- Roof over the circuit boards in a hospital robot's base; spilt drinks must not get through. 2,000 a year.
- Datum: x forward from the drive axle, y from the middle, mm.
- Clamped between 20 mm posts at (-184, ±162) and (146, ±162), with an M8 screw through each.
- Scanner, 50 mm square, centred at (212, 0), stands up through it.
- Cable duct with a 38 mm spigot at (140, 0).
- Covers above: M4 screws from above at (±50, ±175) and (±165, ±120).
- Side straps below: M4 at (20, ±208) and (40, ±208).
- Rubber stops for the wheel arms hang at (-50, ±138) on M6 studs. Each takes up to 250 N upward.
- Room: 485 x 469 mm inside the shells at the deck's upper face, with crowned sides and round corners.

To keep a drink off the boards, the best deck is one with few openings. This is a flat 3 mm S235 sheet, laser-cut and powder coated, with no vents and no lightening holes. The duct's hole is only 0.4 mm larger than its spigot.

The scanner's opening runs out to the front edge. The scanner ends at x 237 and the sheet at 241, so a closed hole with 2 mm of play round the scanner would leave a useless 2 mm strip. The covers must keep liquid away there.

The wheel stops set the thickness. 250 N between posts 330 mm apart makes about 20 N m. If a 150 mm strip carries it (225 mm³), that is some 90 MPa, with roughly 2.5 mm of give in a hard bump.

A 3 mm sheet is thin for threads, so the cover screws and stops get holes for pressed-in nuts: 5.4 mm for M4 and 8.7 mm for M6. Post and strap holes are plain clearance.

CAD program (FreeCAD, mm):

```python
"""Sensor deck. A closed roof over the boards."""

import math
import FreeCAD as App
import Part
from FreeCAD import Vector

BASE = (258, 250)
END_R, SIDE_R, CORNER_R = 1100, 1600, 84
SIDE_SCREW_X = 30
COVER_SCREWS = [(50, 175), (165, 120)]
DECK_T = 3
DECK_INSET = 17
POSTS = [(x, sy * 162) for x in (-184, 146) for sy in (-1, 1)]
DUCT_X = 140
DUCT_SPIGOT = 38
STRAP_SCREW_Y = 208
LIDAR_X = 212
LIDAR_SIDE = 50
ARM_Y = 138
BUFFER_X = -50
CLINCH_HOLE = {4: 5.4, 6: 8.7}
CLEAR = {2.9: 3.4, 3: 3.4, 3.5: 4, 4: 4.5, 5: 5.5, 6: 6.6, 8: 9}


def both(points):
    """The points and their mirror images across y = 0."""
    return [(x, sy * y) for x, y in points for sy in (-1, 1)]


def four(points):
    return both([(sx * x, y) for x, y in points for sx in (-1, 1)])


def corner_centre(size):
    x, y = size[0] - CORNER_R, size[1] - CORNER_R
    for _ in range(30):
        x = size[0] - END_R + math.sqrt((END_R - CORNER_R) ** 2 - y * y)
        y = size[1] - SIDE_R + math.sqrt((SIDE_R - CORNER_R) ** 2 - x * x)
    return x, y


def plan(inset, size=BASE):
    """The crowned square, eight tangent arcs."""
    x, y = corner_centre(size)
    c = Vector(x, y, 0)
    e = (c - Vector(size[0] - END_R, 0, 0)).normalize()
    s = (c - Vector(0, size[1] - SIDE_R, 0)).normalize()
    a, m, b = [c + way * (CORNER_R - inset) for way in (e, (e + s).normalize(), s)]
    quarter = [(size[0] - inset, 0), (a.x, a.y), (m.x, m.y), (b.x, b.y)]
    half = quarter + [(0, size[1] - inset)] + [(-x, y) for x, y in quarter[:0:-1]]
    ring = [Vector(x, y, 0) for x, y in half] + [Vector(-x, -y, 0) for x, y in half]
    return Part.Wire([Part.Arc(ring[k - 1], ring[k], ring[k + 1]).toShape() for k in range(0, 16, 2)])


def holes(spots, d):
    return [Part.makeCylinder(d / 2, DECK_T, Vector(x, y, 0)) for x, y in spots]


STRAP_SCREWS = both([(SIDE_SCREW_X + dx, STRAP_SCREW_Y) for dx in (-10, 10)])

deck = Part.Face(plan(DECK_INSET)).extrude(Vector(0, 0, DECK_T))

# lidar notch, open at the front edge
length, width = LIDAR_SIDE + 24, LIDAR_SIDE + 4
notch = Part.makeBox(length, width, DECK_T, Vector(LIDAR_X + 10 - length / 2, -width / 2, 0))
notch = notch.makeFillet(2, [e for e in notch.Edges if e.BoundBox.ZLength > DECK_T / 2])

cuts = [notch]
cuts += holes([(DUCT_X, 0)], DUCT_SPIGOT + 0.4)
cuts += holes(POSTS, CLEAR[8])
cuts += holes(four(COVER_SCREWS), CLINCH_HOLE[4])
cuts += holes(STRAP_SCREWS, CLEAR[4])
cuts += holes(both([(BUFFER_X, ARM_Y)]), CLINCH_HOLE[6])

result = deck.cut(cuts)
Part.show(result)
```
